- One of two side plates that form the upper half of a breaker's folding knee. This one lies on the left.
- Datum: centre of the hanger pin, x towards the knee pin, y to the side that is struck in a trip.
- Hanger pin at (0, 0) and knee pin at (20, 0): both have 3 mm tails, riveted into this plate.
- A knurled 4 mm spring pin sits at (27.8, -1.6). Through it, this plate takes up to 160 N of spring pull.
- The plate's inner face is 1.1 mm from the mechanism's centre. A coil spring runs past outside, from 2.65 mm.
- A 3.2 mm pin on the handle lever stands at (7.2, 13.6) when the contacts are closed. In a trip with the handle held, it moves to (1.9, 11.1) relative to the plate, and must fold the knee on the way.
- It works in a closed case, with greased pivots.
- Make 50,000 a year.

Three pins and one striking edge, all in a plane, make this a flat stamping.

- **Thickness:** 1.2 mm puts the outer face 2.3 mm from the centre, 0.35 mm from the spring. Sheet of 1.5 mm would leave only 0.05 mm.
- **Rivet holes:** for the same reason, the 3.1 mm holes for hanger and knee are countersunk to 4.5 mm on the left face, so that the pins finish flush.
- **Lobe:** it rises to about 13 mm between hanger and knee. With the contacts closed, its edge is 0.4 mm from the lever's pin. It therefore strikes almost as soon as the breaker trips, and the knee folds even if someone holds the handle.
- **Tail:** the plate runs on past the knee to the spring pin. Its 3.94 mm hole grips the 4 mm knurled pin without a head, which would need room.

The material is S355 steel, zinc plated.

The part in build123d (millimetres):

```python
"""Left upper link."""

from build123d import *

THIN = 1.2
EYE = 4.2
UPPER_L = 20
LINK_TAIL = Vector(27.8, -1.6)
LINK_SINK = (4.5, 3.1)


def outline(*corners):
    """A polygon of (x, y) or, for a rounded corner, (x, y, radius)."""
    with BuildSketch() as s:
        Polygon(*[c[:2] for c in corners], align=None)
        for x, y, r in (c for c in corners if len(c) == 3):
            fillet(s.vertices().sort_by_distance((x, y, 0))[0], r)
    return s.sketch


def disc(d, *places):
    with BuildSketch() as s:
        with Locations(*places or [(0, 0)]):
            Circle(d / 2)
    return s.sketch


def pad(sketch, start, end, taper=0, plane=Plane.XY, mode=Mode.ADD):
    """Extrudes a sketch between two levels; a positive taper narrows it on the way."""
    way, level = plane.z_dir * (end - start), plane.offset(start)
    prisms = extrude(level * sketch, way.length, dir=way.normalized(), mode=Mode.PRIVATE).solids()
    if taper:
        prisms = [s.draft(s.faces().filter_by(plane, reverse=True), Plane(level.origin, z_dir=way), taper) for s in prisms]
    add(prisms, mode=mode)


def cut(sketch, start=-99, end=99, taper=0, plane=Plane.XY):
    pad(sketch, start, end, taper, plane, Mode.SUBTRACT)


side = -1

# The springs hook on its tail, beyond the knee. On a trip its lobe strikes the lever's reset pin, which folds the knee
# and keeps the contacts open even with the toggle held ON.
end = LINK_TAIL.X + EYE
with BuildPart() as p:
    pad(outline((-EYE, -EYE, 4), (UPPER_L, -EYE - 0.2, 10), (end, LINK_TAIL.Y - 4.8, 4), (end, LINK_TAIL.Y + 3.4, 4), (UPPER_L, 4.8, 8), (11.2, 13.2, 2),
                (3.2, 9.65, 2), (1.8, EYE, 1), (-EYE, EYE, 4)), -THIN / 2, THIN / 2)
    cut(disc(LINK_SINK[1], (0, 0), (UPPER_L, 0)) + disc(3.94, LINK_TAIL))
    cut(disc(LINK_SINK[0], (0, 0), (UPPER_L, 0)), side * THIN / 2, -side * THIN / 2, 45)

result = p.part
```
